This part holds down the rubber seal round a servo's lead. Datum: the axis of the lead and the face in the case on which the part lies.

That face is the floor of a recess in the end wall, a round-ended slot 18.4 mm long and 11.4 mm wide, 2.5 mm deep at its middle, measured from the lands between the wall's cooling grooves. The grooves are 0.5 mm deep and the wall is bowed, so the rim stands only 2 mm above the face at mid-length and 1.6 mm at the ends. Two M2 threads lie on the slot's long axis, 12.4 mm apart, for screws with 3.8 mm heads. The seal's flange is 8.8 mm across and stands 0.2 mm above the face until it is pressed flush. Its boot, 7.6 mm thick at the root, comes out through the middle with the lead inside.

There is no other load, since a pull on the lead is taken inside the case. It is visible from outside and gets handled. 1,200 a year.

Pressing a rubber flange down by 0.2 mm needs only a flat plate, so this is laser-cut from 1.5 mm aluminium 5052, with no bends, then tumbled and anodised black to suit a visible place.

The outline follows the recess: 18 x 11 mm with round ends, 0.2 mm clear all round. The centre hole is 7.6 mm, the size of the boot's root, so the plate covers a ring 0.6 mm wide of the flange.

The two screw holes are 2.2 mm. Between each of them and the centre hole 1.3 mm of metal is left, and 1.7 mm toward the end. At 1.5 mm thick the plate itself lies below the surface of the end wall at its middle.

The model, in FreeCAD:

```python
"""Lead clamp."""

import FreeCAD as App
import Part
from FreeCAD import Vector

M2_CLEAR = 2.2
PORT_D = 7.6
CLAMP_L = 18
CLAMP_W = 11
CLAMP_T = 1.5
CLAMP_PITCH = 12.4
CLAMP_SCREWS = [(j * CLAMP_PITCH / 2, 0) for j in (-1, 1)]

r = CLAMP_W / 2
x = CLAMP_L / 2 - r  # centre of each rounded end
outline = Part.Wire([
    Part.LineSegment(Vector(-x, -r, 0), Vector(x, -r, 0)).toShape(),
    Part.Arc(Vector(x, -r, 0), Vector(x + r, 0, 0), Vector(x, r, 0)).toShape(),
    Part.LineSegment(Vector(x, r, 0), Vector(-x, r, 0)).toShape(),
    Part.Arc(Vector(-x, r, 0), Vector(-x - r, 0, 0), Vector(-x, -r, 0)).toShape(),
])
clamp = Part.Face(outline).extrude(Vector(0, 0, CLAMP_T))

clamp = clamp.cut(Part.makeCylinder(PORT_D / 2, CLAMP_T + 2, Vector(0, 0, -1)))
for sx, sy in CLAMP_SCREWS:
    clamp = clamp.cut(Part.makeCylinder(M2_CLEAR / 2, CLAMP_T + 2, Vector(sx, sy, -1)))

result = clamp
Part.show(result)
```
